- Keeps drips out of an electronics bay, under a flat deck that is screwed down and sometimes lifted.
- Datum: robot's centre, x across, y lengthwise, z from the ground.
- Deck underside: z = 220. The seal is glued to it.
- Bay walls: 2 mm sheet on edge, x = ±65 to ±67, from y = 96 to 203, tops at z = 218, their corners rounded by 2 mm.
- End plate: 2 mm sheet between walls and end cover, y = 203 to 205, its top edge at z = 216 where the legs cross it.
- Outside the walls: bulkhead flanges from x = ±68, y = 93 to 120, flush with the deck's underside; at the rear also nuts under the deck, from x = ±68, at y = 126 and 174.
- End cover: a flat land at z = 218, from y = 205 to 212, usable to x = ±94.5 at y = 205 and ±98 at y = 212.
- The bay's inner end, at y = 96, stays open under the deck.
- Humid air, dripping water, no pressure.
- One for each end of the robot: 200 a year.

The gap is 2 mm over walls and land alike, so I take closed-cell EPDM sponge 3 mm thick. It is squeezed by a third, enough to follow an uneven sheet edge without pushing the deck up. Closed cells don't soak up water.

The strip is 6 mm wide. Over the walls it runs from x = 62 to 68, so the 2 mm edge presses into foam with some on both sides. It can't go further out, where it would be pinched between flange and deck; better to stick it 0.5 mm inward than outward. Across the end cover it lies from y = 205 to 211 and reaches x = ±94, inside the land.

Both legs and the cross strip are one laser-cut U. Separate strips would waste less sponge, but they would leave butt joints at the two corners, just where water running along the deck's end would find them. The sponge alone would still leave a leak at each corner: the end plate's edge lies 4 mm under the deck, so for 2 mm between wall and land the 3 mm sponge would hang 1 mm clear of it. I therefore have that step filled with non-sag, neutral-cure silicone up to z = 218, from x = 62 to 68 on both sides and from y = 201, where the wall's rounded corner begins, to the land. That leaves 2 mm under the deck there too, and the sponge is squeezed by a third as elsewhere. The silicone cures before the deck goes on, so it doesn't stick to the sponge and the deck still lifts off. It does hold to the end cover: whoever takes that off cuts the filling and makes it anew. No die is needed for 200 pieces.

The model, in build123d:

```python
"""Bay seal. Under the deck: along both walls of a bay, and across the end cover's land.
x and y are the robot's; z = 0 is the underside of the unsqueezed seal, 217 above the ground.
Where the legs cross the end plate, from y = 201 to 205, silicone fills the step under them up to z = 1."""

import math
from build123d import *

BAY_X = 67
BULKHEAD_Y = 96
END_Y = 205
BAY_SEAL_W = 6
BAY_SEAL_X = 94
FOAM_T = 3


def outline(corners, plane=Plane.XY):
    """A polygon; a corner with a third number is rounded by that radius."""
    with BuildSketch() as flat:
        Polygon(*[c[:2] for c in corners], align=None)
        for radius in sorted({c[2] for c in corners if len(c) > 2}):
            fillet([v for v in flat.vertices() if any(c[2:] == (radius,) and math.dist(c[:2], (v.X, v.Y)) < 1e-4 for c in corners)], radius)
    face = flat.face()
    return plane * (face if face.normal_at().Z > 0 else -face)


def paired(half):
    """A symmetric outline from its half on the +x side."""
    return half + [(-p[0], *p[1:]) for p in reversed(half)]


inner, outer, back = BAY_X + 1 - BAY_SEAL_W, BAY_X + 1, END_Y + BAY_SEAL_W
half = [(inner, END_Y), (inner, BULKHEAD_Y), (outer, BULKHEAD_Y), (outer, END_Y), (BAY_SEAL_X, END_Y), (BAY_SEAL_X, back)]
with BuildPart() as seal:
    extrude(outline(paired(half)), FOAM_T)

result = seal.part
```
